Two brackets, one on each side of a robot arm, hold up a deck plate and what hangs from it. One design must serve both sides; 1,200 a year.

Positions are ahead of the elbow axis / above the frame's rim:
- Frame pads: inner faces 38.3 from the middle, 14 to 84 ahead, down to −16. M4 at 26 and 71 / −8.5.
- Deck underside at 98. M3 at 22 and 75, 24 from the middle.
- Circuit board under the deck: M3 at 34 and 63, 17.5 from the middle.
- Cover: M4 at 26 and 71 / 8.
- Cable bracket: M4 at 26 / 42 and 56.
- Earth stud: M4 at 70 / 80, one side only.
- Cable tie at 48.5 / 16 to 28.
- A 36 mm hex nut, 4 high, lies under the deck on the elbow axis.
- Conduit pull: allow 25 N sideways per bracket, at the deck.

Most of this part is holes in two planes, so it is laser-cut from 1.5 mm DC01, bent once and zinc plated. Nuts and standoffs are pressed in.

- **Shape:** an angle 67 long, with a leg of 115 and a top that reaches to 11 from the middle.
- **One part for both sides:** the hole rows are symmetrical about the middle of the length, so the second piece is the first turned round. The cable bracket's holes are therefore at both ends, and each piece uses one pair. The stud's hole stays empty on one side.
- **Strength:** the most loaded row is that of the frame's screws, 106.5 mm below the deck, with 56.2 mm of sheet left. 25 × 106.5 / 21.1 = 126 MPa, within DC01's yield.
- **Corners:** the top's inner corners are cut by 7. Uncut, they would come within 18.6 of the elbow axis, and the hex nut reaches 20.8.

The leg also has a 28 × 30 window.

CAD program (FreeCAD, mm):

```python
"""Saddle. One half of the saddle. The two stand on the frame's pads, and carry the conduit plate, the harness bracket, the brake board, the earth stud, the leads' ties and the cover's rear screws.
The origin is in the arm's middle plane, 48.5 ahead of the elbow axis and 438 below the frame's rim; z points up."""

import math

import FreeCAD as App
import Part
from FreeCAD import Vector

CLEAR = {3: 3.4, 4: 4.5, 5: 5.5, 6: 6.6, 8: 9}
CLINCH = {3: (4.2, 6.3, 1.5), 4: (5.4, 7.9, 2)}  # self-clinching nut: hole, body, height
STANDOFF_D = 4.2
COVER_STANDOFF = (7.1, 4)
SHEET = 1.5
BEND_R = 1.5
TIE_SLOT = (8, 3)
DECK_Z = 540
LID_T = 4
LID_SCREWS = [(x, y) for x in (22, 75) for y in (-24, 24)]
COVER_SCREW_Z = 446
PAD_Y = 38.3
SADDLE_X, SADDLE_L, SADDLE_EDGE, SADDLE_CORNER, SADDLE_FOOT, SADDLE_TOP = 48.5, 67, 11, 7, 421, DECK_Z - LID_T
SADDLE_SCREW_Z, SADDLE_SCREWS_X, SADDLE_WINDOW, SADDLE_WINDOW_Z = 429.5, (26, 71), (28, 30, 6), 496
LEAD_TIE_Z = 460
LEAD_TIE_SLOTS = 6
GRIP_Z = 487
GRIP_SCREWS_Z = (-7, 7)
ARM_EARTH_AT = (70, 518)
BRAKE_BOARD_HOLES = [(x, y) for x in (-14.5, 14.5) for y in (-17.5, 17.5)]

SADDLE_TOP_HOLES = [(CLINCH[3][0], [(x - SADDLE_X, y) for x, y in LID_SCREWS if y > 0]), (STANDOFF_D, [(x, y) for x, y in BRAKE_BOARD_HOLES if y > 0])]
SADDLE_LEG_ROWS = [(CLINCH[4][0], SADDLE_SCREW_Z), (COVER_STANDOFF[0], COVER_SCREW_Z), *[(CLEAR[4], GRIP_Z + dz) for dz in GRIP_SCREWS_Z]]
SADDLE_LEG_HOLES = [*[(d, [(x - SADDLE_X, z) for x in SADDLE_SCREWS_X]) for d, z in SADDLE_LEG_ROWS], (4, [(ARM_EARTH_AT[0] - SADDLE_X, ARM_EARTH_AT[1])])]
SADDLE_SLOTS = [(0, LEAD_TIE_Z + dz) for dz in (-LEAD_TIE_SLOTS, LEAD_TIE_SLOTS)]


def slot(x, z, length, width):
    """A slot along x, cut from the middle plane out to the pad."""
    r = width / 2
    h = length / 2 - r
    a, b = Vector(x - h, 0, z - r), Vector(x + h, 0, z - r)
    c, d = Vector(x + h, 0, z + r), Vector(x - h, 0, z + r)
    wire = Part.Wire([
        Part.LineSegment(a, b).toShape(),
        Part.Arc(b, Vector(x + h + r, 0, z), c).toShape(),
        Part.LineSegment(c, d).toShape(),
        Part.Arc(d, Vector(x - h - r, 0, z), a).toShape(),
    ])
    return Part.Face(wire).extrude(Vector(0, PAD_Y, 0))


# Bent section, with both bend radii about one centre
x0 = -SADDLE_L / 2
bend_y = PAD_Y - SHEET - BEND_R
bend_z = SADDLE_TOP - SHEET - BEND_R
inner = BEND_R * math.sqrt(0.5)
outer = (BEND_R + SHEET) * math.sqrt(0.5)
p1 = Vector(x0, bend_y, SADDLE_TOP)
p2 = Vector(x0, SADDLE_EDGE, SADDLE_TOP)
p3 = Vector(x0, SADDLE_EDGE, SADDLE_TOP - SHEET)
p4 = Vector(x0, bend_y, SADDLE_TOP - SHEET)
p5 = Vector(x0, PAD_Y - SHEET, bend_z)
p6 = Vector(x0, PAD_Y - SHEET, SADDLE_FOOT)
p7 = Vector(x0, PAD_Y, SADDLE_FOOT)
p8 = Vector(x0, PAD_Y, bend_z)
section = Part.Wire([
    Part.LineSegment(p1, p2).toShape(),
    Part.LineSegment(p2, p3).toShape(),
    Part.LineSegment(p3, p4).toShape(),
    Part.Arc(p4, Vector(x0, bend_y + inner, bend_z + inner), p5).toShape(),
    Part.LineSegment(p5, p6).toShape(),
    Part.LineSegment(p6, p7).toShape(),
    Part.LineSegment(p7, p8).toShape(),
    Part.Arc(p8, Vector(x0, bend_y + outer, bend_z + outer), p1).toShape(),
])
saddle = Part.Face(section).extrude(Vector(SADDLE_L, 0, 0))

corners = [e for e in saddle.Edges if abs(e.CenterOfMass.y - SADDLE_EDGE) < 1e-4 and abs(e.Length - SHEET) < 1e-4]
saddle = saddle.makeChamfer(SADDLE_CORNER, corners)

cuts = []
for d, places in SADDLE_TOP_HOLES:
    for x, y in places:
        cuts.append(Part.makeCylinder(d / 2, SHEET, Vector(x, y, SADDLE_TOP), Vector(0, 0, -1)))
for d, places in SADDLE_LEG_HOLES:
    for x, z in places:
        cuts.append(Part.makeCylinder(d / 2, SHEET, Vector(x, PAD_Y, z), Vector(0, -1, 0)))

width, height, radius = SADDLE_WINDOW
window = Part.makeBox(width, PAD_Y, height, Vector(-width / 2, 0, SADDLE_WINDOW_Z - height / 2))
cuts.append(window.makeFillet(radius, [e for e in window.Edges if abs(e.CenterOfMass.y - PAD_Y / 2) < 1e-4]))
for x, z in SADDLE_SLOTS:
    cuts.append(slot(x, z, *TIE_SLOT))

result = saddle.cut(cuts).removeSplitter()
Part.show(result)
```
